After a tube is cut, a sharp ridge remains inside its bore. A small blade on the cutter scrapes it off by hand.

- Tube: copper, brass and thin stainless, 6 to 35 mm outside, walls up to 2 mm.
- The blade is fixed in a plastic carrier, 16.8 x 3.8 mm in section, whose solid nose is 5.9 mm long. It must not pull out or turn.
- The carrier slides in a tunnel 17 mm wide and 4 mm high, and the blade must pass through it.
- When stowed, the point must stay out of a finger's reach, so it may stand no more than 10 mm ahead of the carrier's nose.
- It gets wet and is put away without drying.
- 50,000 a year.

Wet storage and a scraping edge point to a hardenable stainless steel, grade 420. The blade is flat, so it is stamped from 1 mm strip, hardened, and ground along both edges to a 40-degree bevel.

It stands 9 mm ahead of the nose, inside the 10 mm limit. The outline tapers from 11 mm wide to a 1 mm tip over 8 mm of length. The smallest tube, with a 2 mm wall, has a 2 mm bore, and the tip still enters it. In bores under 11 mm both sides can touch; in larger ones a single edge is drawn round the rim.

The full width runs 1 mm into the carrier, then narrows to a tang 9 mm wide that ends 5 mm deep, within the solid nose. A 2 mm hole in the tang fills with plastic, so the blade cannot pull out, and the flat tang stops it turning. The tang's corners are rounded to 0.6 mm.

The model, in CadQuery:

```python
"""Deburring blade."""

import math
import cadquery as cq

CARRIER_NOSE = -15
BLADE_T, BLADE_W, BLADE_L, BLADE_TIP, BLADE_BEVEL = 1, 11, 9, 1, 40
TANG_W, TANG_L, TANG_HOLE, TANG_HOLE_X, BLADE_CORNER = 9, 5, 2, CARRIER_NOSE + 2.5, 0.6


def tan(degrees):
    return math.tan(math.radians(degrees))


def blade_outline():
    """The blade lies flat: x runs from its point toward its tang, with the carrier's nose at x = -15, and z = 0 is the middle of its thickness."""
    half = [(CARRIER_NOSE - BLADE_L, BLADE_TIP / 2), (CARRIER_NOSE - 1, BLADE_W / 2), (CARRIER_NOSE + 1, BLADE_W / 2), (CARRIER_NOSE + 2, TANG_W / 2), (CARRIER_NOSE + TANG_L, TANG_W / 2)]
    return [(x, -y) for x, y in half] + half[::-1]


outline = blade_outline()
blade = (
    cq.Workplane("XY")
    .polyline(outline)
    .close()
    .extrude(BLADE_T / 2, both=True)
    .edges("|Z")
    .filter(lambda e: e.Center().x > CARRIER_NOSE)
    .fillet(BLADE_CORNER)
    .faces(">Z")
    .workplane(origin=(TANG_HOLE_X, 0, 0))
    .hole(TANG_HOLE)
)
for start, end in (outline[:2], outline[-2:]):  # the two cutting edges
    along = (cq.Vector(*end) - cq.Vector(*start)).normalized()
    bevel = (
        cq.Workplane(cq.Plane((*start, -BLADE_T / 2), cq.Vector(0, 0, 1).cross(along), along))
        .polyline([(0, 0), (2 * BLADE_T / tan(BLADE_BEVEL), 2 * BLADE_T), (-1, 2 * BLADE_T), (-1, 0)])
        .close()
        .extrude(2 * BLADE_L, both=True)
    )
    blade = blade.cut(bevel)

result = blade
```
